We need a cover for the open end of a robot's elbow, where a motor's plugs come out. Measure from the elbow's milled face.

- The face is a ring, 116 mm outside and 90 mm inside.
- It has four M4 threads on a 102 mm circle, 8.5 mm deep.
- The plugs' leads bend round up to 8 mm beyond the face.
- A flat gasket, 0.85 mm thick when tightened, lies between.
- The cover mustn't stand out past the elbow's edge, and the screw heads should be sunk, as the arm works close to a machine.
- Coolant splash, chips and the odd knock; no other load.
- It comes off for service with an ordinary hex key.
- Quantity: 800 a year.

A shallow cup with no load on it can be plastic, and 800 a year is enough for a simple mould. I use ABS with a 2.5 mm wall.

The cap is 115 mm across, 0.5 mm inside the elbow's edge all round, and 12 mm high. Its roof lies 9.5 mm above its rim, so with the gasket the leads have about 10 mm. A broad bevel takes the edge off the outside.

The M4 heads sit in grooves on 3 mm thick pads. Each groove runs out through the side wall, so the mould opens straight and needs no slides, and chips can be wiped out. An M4 × 10 screw then enters its thread by about 6 mm. Inside corners are rounded, as are the grooves' floors, because a sharp corner in ABS is where a knock would start a crack.

The model, in build123d:

```python
"""J3 cap, for the elbow's open end. Its rim is at z = 0, which lies 0.85 mm off the elbow's milled face, on the gasket; its roof is toward +z."""

import math
from collections import defaultdict
from functools import cache
from build123d import *

CLEAR = {3: 3.4, 4: 4.5, 5: 5.5, 6: 6.6, 8: 9, 10: 11, 12: 14}
HEAD = {3: (5.5, 2.5), 4: (7, 3), 5: (8.5, 4), 6: (10, 5), 8: (13, 6), 10: (16, 8), 12: (18, 10)}  # ISO 4762, class 12.9: head, key
DRAFT = math.tan(math.radians(1.2))
SHELL, PAD, PAD_R = 2.5, 3, 1  # moulded covers: wall, floor under a screw head, and the round beside that head
ELBOW_R = 58
J3_CAP_H = 12
J3_CAP_PCD = 102


def polar(radius, angle, at=(0, 0)):
    return at[0] + radius * math.cos(math.radians(angle)), at[1] + radius * math.sin(math.radians(angle))


def corners_of(width, height, at=(0, 0)):
    return [(at[0] + i * width / 2, at[1] + j * height / 2) for i, j in ((1, 1), (-1, 1), (-1, -1), (1, -1))]


def oblong(width, height, radius, at=(0, 0)):
    return [(*corner, radius) for corner in corners_of(width, height, at)]


def outline(points):
    """A face through corners (x, y) or (x, y, radius)."""
    with BuildSketch() as sketch:
        with BuildLine():
            Polyline([p[:2] for p in points], close=True)
        make_face()
        for x, y, radius in (p for p in points if len(p) == 3):
            fillet(sketch.vertices().sort_by_distance((x, y, 0))[0], radius)
    return sketch.face()


def turned(profile, plane=Plane.XY):
    """A profile of (radius, height) corners, revolved about the plane's normal."""
    return plane.location * Solid.revolve(Plane.XZ.location * outline(profile), 360, Axis.Z)


def lofted(levels, plane=Plane.XY, ruled=True):
    """A solid through (height, corners) levels."""
    return plane.location * Solid.make_loft([Pos(0, 0, z) * outline(points).outer_wire() for z, points in levels], ruled)


J3_CAP_SCREWS = [(*polar(J3_CAP_PCD / 2, angle), angle) for angle in range(0, 360, 90)]


def sharp_edges(part, angle=20):
    """The edges whose two faces meet at more than this angle."""
    normals = defaultdict(list)
    for face in part.faces():
        for edge in face.edges():
            normals[edge].append(face.normal_at(edge @ 0.5))
    return [edge for edge, pair in normals.items() if pair[0].get_angle(pair[-1]) > angle]


def grooved(skin, room, screws, size, high, wall=SHELL, corner=SHELL / 2):
    """A cover's outside and inside, with the grooves and holes of its screws. Its inside corners are rounded."""
    def groove(x, y, way, r, low):
        levels = [(z, oblong(40 + 2 * w, 2 * w, w - 0.5, (20, 0))) for z, w in ((low, r + low * DRAFT), (high + 1, r + (high + 1) * DRAFT))]
        return Pos(x, y) * Rot(0, 0, way) * lofted(levels)
    r = HEAD[size][0] / 2 + PAD_R
    with BuildPart() as grooves:
        add([groove(*screw, r, PAD) for screw in screws])
        fillet(grooves.edges().group_by(Axis.Z)[0], PAD_R)
    with BuildPart() as outside:
        add(skin)
        add(grooves.part, mode=Mode.SUBTRACT)
        with Locations([screw[:2] for screw in screws]):
            Cylinder(CLEAR[size] / 2, 3 * PAD, mode=Mode.SUBTRACT)
    with BuildPart() as inside:
        add(room)
        add([groove(*screw, r + wall, -2) for screw in screws], mode=Mode.SUBTRACT)
        if corner:
            fillet([edge for edge in sharp_edges(inside.part) if edge.bounding_box().max.Z > 0], corner)
    return outside.part, inside.part


def shell(outside, inside):
    with BuildPart() as cover:
        add(outside)
        add(inside, mode=Mode.SUBTRACT)
    return cover.part


def round_cap(radius, high, bevel, screws):
    def cup(inset, low):
        r, h, b = radius - inset, high - inset, bevel - 0.6 * inset
        return turned([(0, low), (r - low * 0.03, low), (r - (h - b) * 0.03, h - b, 5 - inset), (r - b - 1, h, 5 - inset), (0, h)])
    return grooved(cup(0, 0), cup(SHELL, -1), screws, 4, high)


def j3_cap_forms():
    return round_cap(ELBOW_R - 0.5, J3_CAP_H, 7, J3_CAP_SCREWS)


@cache
def make_j3_cap():
    return shell(*j3_cap_forms())


result = make_j3_cap()
```
